A six-pole servo motor needs its stator iron: a stack 65.1 mm long, made of identical sheets. We build 4,000 motors a year.

Inside turns a rotor of 41 mm diameter, with about 0.94 mWb a pole and up to 300 Hz in the iron. Nine coils go in by hand through the bore. Each has two sides of 54 turns of 0.67 mm wire, 60° apart, and every side needs its own room with a 0.25 mm film liner.

Outside is an aluminium body with a 74 H6 bore. It must grip the stack and carry its heat away, also when both are 80 K above room temperature. A 3 mm pin at the top of the bore reaches in to 36 mm from the axis and backs up that grip. Peak torque is 7.5 N m.

At 300 Hz thick sheet would run hot, so I take 0.35 mm M270-35A; 186 sheets make 65.1 mm. That is 744,000 stampings a year, which pays for a progressive die. A bonding varnish on the strip joins the stack.

The bore is 42 mm, for a 0.5 mm air gap. Eighteen slots leave parallel 4 mm teeth. Behind the slots 5 mm of iron remains, and half a pole's flux gives 0.47 mWb / (5 x 65.1 mm²) = 1.44 T there. The slot mouths are 2 mm wide, so 0.67 mm wire drops in easily.

The outside is 74.09 mm, +0.09/0, for 0.07 to 0.18 mm of interference. Heating takes about 0.065 mm of it, hence the pin. Three notches, 3.3 mm wide, align the stack, and the top one takes the pin. They sit behind teeth, where the iron is deepest.

The part in build123d (millimetres):

```python
"""Stator lamination."""

import math
from build123d import *

DRAFT_IN = 3
STATOR_OD, STATOR_BORE, STATOR_SHRINK = 74, 42, 0.09
LAMINATION_T = 0.35
SLOTS, TOOTH_W, SLOT_MOUTH, SLOT_FROM, SLOT_CENTRE = 18, 4, 2, 22, 29
SLOT_ANGLE = 360 / SLOTS
SLOT_R = SLOT_CENTRE * math.sin(math.radians(SLOT_ANGLE / 2)) - TOOTH_W / 2
NOTCHES, NOTCH_W, NOTCH_DEEP, NOTCH_CORNER = 3, 3.3, 1.3, 0.3  # they align the stack, and the top one takes the stator pin


def lean(depth, angle=DRAFT_IN):
    """How far a line that slopes by that angle moves sideways over a depth; here, a slot's flank."""
    return depth * math.tan(math.radians(angle))


def polar(radius, angle):
    return radius * math.cos(math.radians(angle)), radius * math.sin(math.radians(angle))


def slot_side(inset, start):
    """A slot along +x, inset from the iron: its upper flank's foot at x = start, where that flank meets the round bottom, and the bottom's tip."""
    touch = Vector(SLOT_CENTRE, 0) + Vector(polar(SLOT_R - inset, 90 + SLOT_ANGLE / 2))
    return (start, touch.Y - lean(touch.X - start, SLOT_ANGLE / 2)), (touch.X, touch.Y), (SLOT_CENTRE + SLOT_R - inset, 0)


def slot_shape(inset, start, plane=Plane.XY):
    foot, touch, tip = slot_side(inset, start)
    with BuildSketch(plane) as slot:
        with BuildLine():
            Polyline(touch, foot, (foot[0], -foot[1]), (touch[0], -touch[1]))
            ThreePointArc((touch[0], -touch[1]), tip, touch)
        make_face()
    return slot.sketch


with BuildPart() as lamination:
    with BuildSketch():
        Circle((STATOR_OD + STATOR_SHRINK) / 2)
        Circle(STATOR_BORE / 2, mode=Mode.SUBTRACT)
        with PolarLocations(0, SLOTS):
            add(slot_shape(0, SLOT_FROM), mode=Mode.SUBTRACT)
        with PolarLocations(STATOR_BORE / 2, SLOTS):
            Rectangle(SLOT_MOUTH * 2, SLOT_MOUTH, mode=Mode.SUBTRACT)
        with PolarLocations(STATOR_OD / 2, NOTCHES, start_angle=90):
            RectangleRounded(2 * NOTCH_DEEP, NOTCH_W, NOTCH_CORNER, mode=Mode.SUBTRACT)
    extrude(amount=LAMINATION_T)

result = lamination.part
```
